A lobby robot watches for stair edges with small infrared sensors under its base, and each needs a holder. Take the underside of the 6 mm base plate as datum; the floor is 70 mm below it. The sensor is a cylinder 12 mm in diameter and 18 mm long with its lead at the back. Its lens must sit 31 mm below the plate, aimed outward and 17° down, so that the beam passes under a light strip whose lower edge is 34 mm down and 17 to 27 mm outboard of the lens. The plate offers two M3 threads 34 mm apart, on a line 9 mm inboard of the lens, and a 12 mm cable hole 32 mm inboard. Nothing may hang more than 45 mm below the plate. Loads are only the sensor's few grams and a tug on its lead, indoors above mopped floors. We need 1,200 a year.

Aim is what matters: from 39 mm above the floor, one degree of error moves the spot by about 8 mm. So the bore and the seat are made in one piece, with nothing to adjust. At 1,200 a year of so small a block, printing in ABS needs no mould; it is printed on its seat, with support.

The body is 18 mm wide, which leaves 2.85 mm beside the 12.3 mm bore. The extra 0.3 mm is for glue. The bore ends on a floor with an 8 mm hole: the sensor stops there with its face 2 mm proud, and the lead leaves toward the cable hole. The lower face follows the 17° slope, so the block reaches only 39 mm down.

Two ears 3 mm thick carry 3.4 mm holes on the plate's threads. They reach out sideways, so a driver passes the body from below.

CAD program (CadQuery, mm):

```python
"""Drop sensor holder."""

from math import cos, radians, sin
import cadquery as cq

CLEAR = {3: 3.4, 4: 4.5, 5: 5.5, 6: 6.6, 8: 9}  # ISO 273 medium
BOND = 0.15  # glue line
BASE_Z = 70
DROP_Z = 39
DROP_LEAN = 17
DROP_D = 12
DROP_L = 18
DROP_HOLDER_W = 18
DROP_EARS = [(17, 9), (-17, 9)]


def dipped(at, angle):
    """A plane that faces forward, and down by an angle."""
    return cq.Plane(at, (1, 0, 0), (0, -cos(radians(angle)), -sin(radians(angle))))


DROP_LENS = dipped((0, 0, DROP_Z - BASE_Z), DROP_LEAN)

top, toe, heel = (
    DROP_LENS.toWorldCoords((0, way * DROP_HOLDER_W / 2, -deep)).toTuple()[1:]
    for way, deep in ((1, 2), (-1, 2), (-1, DROP_L))
)

ears = (
    cq.Workplane("XY")
    .moveTo(0, DROP_EARS[0][1])
    .slot2D(2 * DROP_EARS[0][0] + 10, 10)
    .pushPoints(DROP_EARS)
    .circle(CLEAR[3] / 2)
    .extrude(-3)
)

holder = (
    cq.Workplane("YZ")
    .polyline([top, toe, heel, (heel[0], 0), (top[0], 0)])
    .close()
    .extrude(DROP_HOLDER_W / 2, both=True)
    .union(ears)
    .copyWorkplane(cq.Workplane(DROP_LENS))
    .cboreHole(2 * 4, DROP_D + 2 * BOND, DROP_L)
)

result = holder
```
